A flat floor board has to stand inside a round plastic drum, on two bearers. Please design the bearer.

Datum: the middle of the board's underside, above the bearer. The drum's inside radius is 177 mm and its axis lies 132 mm above datum. Two M6 bolts pass upright through drum, bearer and board, 42 mm either side of the middle. Two 4 mm wood screws come up through the drum, 20 mm either side, and their tips end 28 mm below datum. They must hold in the bearer.

In a fall the battery on the board presses down with up to 1,400 N on one bearer. The drum's wall is only 4 mm thick, so spread the load. Outside, the drum rests on a wooden chock right below each bearer, 124 mm wide and 38 mm thick; the wood screws come up through it. Along the drum you have 25 mm each way from the bolts. The place is dry, and two are needed a year.

The drum's wall is thin, so the bearer should fit its curve and press over a wide area. I rout it from a 38 mm pine plank with a lower edge of 177 mm radius. The chock backs the wall over 124 x 38 mm, where 1,400 N comes to about 0.3 MPa, which pine and drum bear easily.

The space under the board is 236 mm wide, but there the wood would run out to a feather edge and split. Stopping at 190 mm leaves 17 mm of depth at the ends, against 45 mm in the middle.

The bolts get 6.6 mm clearance holes through the middle of the thickness. The wood screws get 2.5 mm pilot holes from below, which stop 27 mm under the board, 1 mm beyond the screws' tips. The screws hold in about 16 mm of wood. The top is plain and flat, ready to be glued to the board.

The model, in CadQuery:

```python
"""Sleeper. Lies in the barrel's bottom and carries the floor board; y = 0 is its top, and y points up. z runs along the barrel from one face, 19 mm from the bolts' plane."""

import math

import cadquery as cq

SIDES = (-1, 1)
CLEAR = {3: 3.4, 4: 4.5, 6: 6.6}  # clearance holes of metric screws
PILOT = 2.5
CROSS_Z = 104
BARREL_BOLT_X = 42
BARREL_R = 181
BARREL_WALL = 4
BARREL_Z = 334
BARREL_IN = BARREL_R - BARREL_WALL
PLY = 12
BOARD_Z = 214
TIMBER = 38
SLEEPER_LENGTH = 190
CHOCK_SCREW_X = 20
CHOCK_SCREW_LENGTH = 70

SLEEPER_DROP = BARREL_Z - BOARD_Z + PLY  # from the barrel's axis to the floor board's underside
SLEEPER_PILOT_AT = CROSS_Z + CHOCK_SCREW_LENGTH + 1 - BOARD_Z + PLY  # where a chock screw's pilot hole ends

half = SLEEPER_LENGTH / 2
end_y = SLEEPER_DROP - math.sqrt(BARREL_IN**2 - half**2)  # the barrel's wall at the sleeper's ends

sleeper = (
    cq.Workplane("XY")
    .moveTo(-half, 0)
    .lineTo(half, 0)
    .lineTo(half, end_y)
    .threePointArc((0, SLEEPER_DROP - BARREL_IN), (-half, end_y))
    .close()
    .extrude(TIMBER)
    .copyWorkplane(cq.Workplane("ZX", origin=(0, 0, TIMBER / 2)))
    .pushPoints([(0, s * BARREL_BOLT_X) for s in SIDES])
    .hole(CLEAR[6])
    .copyWorkplane(cq.Workplane("ZX", origin=(0, SLEEPER_PILOT_AT, TIMBER / 2)))
    .pushPoints([(0, s * CHOCK_SCREW_X) for s in SIDES])
    .hole(PILOT, TIMBER)
)

result = sleeper
```
